- Job: joins a humanoid robot's elbow drive to its wrist actuator.
- Datum: elbow centre; x along the elbow's axis, z up the hanging arm.
- Elbow output: face at x = −22, looking toward −x. Pilot 10 mm, 2 high; six M3 threads on a 19 mm circle, the first toward +y; two 2 mm pins standing 2 mm out, at (y, z) = (8.2, −4.75) and opposite.
- Wrist actuator: 35 mm square body on the z axis, from z = −42 down to −71. Its 28 mm spigot points down, with four M2.5 threads on a 28 mm square.
- The hand turns directly below z = −75.
- A cover's inner face lies at x = −27.5 beside the elbow.
- Loads: 0.3 kg in the hand; at worst 8 N m sideways at the elbow when the upper arm twists with the elbow bent, and 8 N m from the elbow itself.
- Bending shows as an unsteady hand, so stiffness matters.
- 200 a year, indoors.

The elbow's face looks sideways and the wrist's looks down, so the link is an L: a web beside the actuator and a foot under it.

The sideways 8 N m bends the web across its thickness. At 24 × 5 mm it sees 8000 / 100 = 80 MPa, easy for 7075. At 3 mm it would see 222 MPa and bend 4.6 times as far. Five millimetres also stays 0.5 mm inside the cover.

The foot is 3 mm thick, from z = −74 to −71, which leaves 1 mm to the turning hand. The web widens to 35 mm there to meet the foot's full width. A 4 mm fillet eases the inside corner and still clears the actuator by 0.5 mm.

All screws are countersunk, because both outer faces have close neighbours. The two pin holes are reamed with the pilot bore.

It is milled from a billet, each leg from outside while solid metal backs it; then the inside is cleared.

The model, in CadQuery:

```python
"""Forearm link."""

import math
import cadquery as cq

# The arm module, whose output turns the link
ARM_PILOT = 10        # output pilot
ARM_CIRCLE = 19       # output bolt circle
ARM_COUNT = 6
ARM_OUT_SCREW = 3
ARM_PIN = 2           # two drive pins on the bolt circle
ARM_HUB = ARM_CIRCLE / 2 + 1.5 + ARM_OUT_SCREW

# The small module, whose housing the link carries
SMALL_SIDE = 35       # square housing
SMALL_BOLTS = 28      # square of the four housing screws
SMALL_SCREW = 2.5
SMALL_PLATE = 3       # thickness of the brackets that it takes
SMALL_SPIGOT = 28     # housing pilot
SMALL_CORNER = (SMALL_SIDE - SMALL_BOLTS) / 2

GAP = 1                                   # between a bracket and the link that turns over it
LEAD = 0.3                                # lead-in chamfers
PIN_ROOM = 0.03
CLEAR = {2.5: 2.9, 3: 3.4}
SINK = {2.5: 5.7, 3: 6.8}                 # countersinks for ISO 10642
FOREARM = 75
ELBOW_X = -22
COVE = 4                                  # fillet in the corner of a bracket that is bent across it
FOREARM_WEB = 12
FOREARM_T = 5

inner, low, half = ELBOW_X - FOREARM_T, GAP - FOREARM, SMALL_SIDE / 2

# Upright web with the elbow hub
edge = [(FOREARM_WEB, 0), (FOREARM_WEB, low + 24), (half, low + 8), (half, low)]
web = (
    cq.Workplane("YZ", origin=(inner, 0, 0))
    .polyline(edge + [(-y, z) for y, z in reversed(edge)])
    .close()
    .extrude(FOREARM_T)
)
hub = cq.Workplane("YZ", origin=(inner, 0, 0)).circle(ARM_HUB).extrude(FOREARM_T)
link = (
    web.union(hub)
    .edges("|X")
    .filter(lambda e: low + 10 < e.Center().z < -1)
    .fillet(8)
)

# Wrist plate
plate = (
    cq.Workplane("XY", origin=(inner, -half, low))
    .box(half - inner, SMALL_SIDE, SMALL_PLATE, centered=False)
    .edges("|Z and >X")
    .fillet(SMALL_CORNER)
)

# Fillet in the inside corner between web and plate
top = low + SMALL_PLATE
reach = COVE * (1 - math.sqrt(0.5))
cove = (
    cq.Workplane("XZ", origin=(0, half, 0))
    .moveTo(ELBOW_X, top + COVE)
    .lineTo(ELBOW_X, top)
    .lineTo(ELBOW_X + COVE, top)
    .threePointArc((ELBOW_X + reach, top + reach), (ELBOW_X, top + COVE))
    .close()
    .extrude(SMALL_SIDE)
)
link = link.union(plate).union(cove)

# Where the link sits on the arm module's output: pilot bore, bolt circle and two dowel holes
elbow_face = cq.Workplane("YZ", origin=(ELBOW_X, 0, 0))
elbow_back = cq.Workplane(cq.Plane(origin=(inner, 0, 0), xDir=(0, 1, 0), normal=(-1, 0, 0)))
link = (
    link.copyWorkplane(elbow_face)
    .pushPoints([(0, 0)])
    .cskHole(ARM_PILOT, ARM_PILOT + 2 * LEAD, 90)
    .copyWorkplane(elbow_back)
    .polarArray(ARM_CIRCLE / 2, 0, 360, ARM_COUNT)
    .cskHole(CLEAR[ARM_OUT_SCREW], SINK[ARM_OUT_SCREW], 90)
    .copyWorkplane(elbow_back)
    .polarArray(ARM_CIRCLE / 2, 180 / ARM_COUNT, 360, 2)
    .hole(ARM_PIN + PIN_ROOM)
)

# Where the link carries the small module's housing: spigot bore and four screws
wrist_top = cq.Workplane("XY", origin=(0, 0, top))
wrist_under = cq.Workplane(cq.Plane(origin=(0, 0, low), xDir=(1, 0, 0), normal=(0, 0, -1)))
link = (
    link.copyWorkplane(wrist_top)
    .pushPoints([(0, 0)])
    .cskHole(SMALL_SPIGOT, SMALL_SPIGOT + 2 * LEAD, 90)
    .copyWorkplane(wrist_under)
    .rarray(SMALL_BOLTS, SMALL_BOLTS, 2, 2)
    .cskHole(CLEAR[SMALL_SCREW], SINK[SMALL_SCREW], 90)
)

result = link
```
